- Upper bearing of the mandrel that a film reel sits on, in a pallet wrapper.
- Mandrel: aluminium tube, 75 mm outside, its end bored to 71 mm, 27 mm deep. The bush must stay in it. Reels with a 76 mm core slide on over it from above.
- Spindle: fixed upright steel bar, 20 mm, zinc plated.
- On top lies a steel washer, 21 x 37 x 3 mm, pressed down by a spring with about 46 N. This brakes the reel, so the face must rub evenly.
- Speed: up to about 180 rpm near the end of a reel; side load a few tens of newtons.
- Film dust, no greasing.
- 300 a year.

Slow turning, light load and no grease call for a plain bush, and acetal runs dry on plated steel. It is turned from bar in one clamping, so bore and outside share an axis.

The bore is 20.3 mm. Acetal swells slightly with moisture and the press fit squeezes it, so a closer bore could bind.

The spigot is 71.1 mm across, 0.1 mm over its seat, and 22 mm long. That grip holds it at room temperature, but not always: on this diameter acetal shrinks about 0.006 mm per degree more than aluminium, so some 16 degrees of cooling use up the 0.1 mm, and creep eases it too. The spring then keeps the bush in, as it presses the flange onto the tube's end with 46 N. That end grips at a larger radius than the washer rubs at, so the bush still turns with the tube. A longer spigot would only take up the depth of the bored seat.

A flange 4 mm thick stops it on the tube's end and offers a wide, flat face to the brake washer. Its 75 mm outside is flush with the tube and chamfered, so a reel's core slides over it without catching. Pressure under the washer is 46 N on about 730 mm², or 0.06 MPa, which wears very little.

The part in build123d (millimetres):

```python
"""Mandrel bush, drawn upside down: the flange's face, which is on top in use, lies on z = 0."""

import math
from build123d import *

MANDREL_D = 75
MANDREL_WALL = 2.5
SPINDLE_D = 20
CUT = Mode.SUBTRACT


def outline(corners):
    """A closed wire through corners (x, y) or (x, y, radius)."""
    points, ends, edges = [Vector(c[0], c[1]) for c in corners], [], []
    for k, corner in enumerate(corners):
        p, r = points[k], corner[2] if len(corner) > 2 else 0
        a, b = (points[k - 1] - p).normalized(), (points[(k + 1) % len(points)] - p).normalized()
        half = math.acos(max(-1, min(1, a.dot(b)))) / 2
        reach = r / math.tan(half)
        ends.append((p + a * reach, p + (a + b).normalized() * (r / math.sin(half) - r) if r else None, p + b * reach))
    for (start, middle, end), following in zip(ends, ends[1:] + ends[:1]):
        if middle is not None:
            edges.append(Edge.make_three_point_arc(start, middle, end))
        if (following[0] - end).length > 1e-6:
            edges.append(Edge.make_line(end, following[0]))
    return Wire(edges)


def shape(corners):
    """The face inside such corners, looking up."""
    face = Face(outline(corners))
    return face if face.normal_at().Z > 0 else -face


def lathed(profile, keyway=None):
    """A turned piece from its half section (radius, z); keyway is (width, floor's x, from z, to z)."""
    with BuildPart() as part:
        with BuildSketch(Plane.XZ):
            add(shape(profile))
        revolve(axis=Axis.Z)
        if keyway:
            width, floor, z0, z1 = keyway
            with BuildSketch(Plane.YZ.offset(floor)):
                with Locations((0, (z0 + z1) / 2)):
                    SlotOverall(z1 - z0, width, rotation=90)
            extrude(amount=10, mode=CUT)
    return part.part


def stepped(steps, lead=0.5):
    """The outside (radius, z) of a shaft from its steps (diameter, from z, to z), with a lead-in on each outside corner."""
    points = []
    for k, (d, z0, z1) in enumerate(steps):
        before, after = steps[k - 1][0] if k else 0, steps[k + 1][0] if k + 1 < len(steps) else 0
        points += [(d / 2 - lead, z0), (d / 2, z0 + lead)] if before < d else [(d / 2, z0)]
        points += [(d / 2, z1 - lead), (d / 2 - lead, z1)] if after < d else [(d / 2, z1)]
    return points


MANDREL_SEAT = MANDREL_D - 2 * MANDREL_WALL + 1
MANDREL_FIT = MANDREL_SEAT + 0.1
outside = [(MANDREL_D, 0, 4), (MANDREL_FIT, 4, 26)]
inside = [(SPINDLE_D + 0.3, 0, 26)]
lead = 0.5

bore = [p for d, z0, z1 in inside for p in ((d / 2, z0), (d / 2, z1))]
(r0, z0), (r1, z1) = bore[0], bore[-1]
bore = [(r0 + lead, z0), (r0, z0 + lead), *bore[1:-1], (r1, z1 - lead), (r1 + lead, z1)]

result = lathed(stepped(outside, lead) + bore[::-1])
```
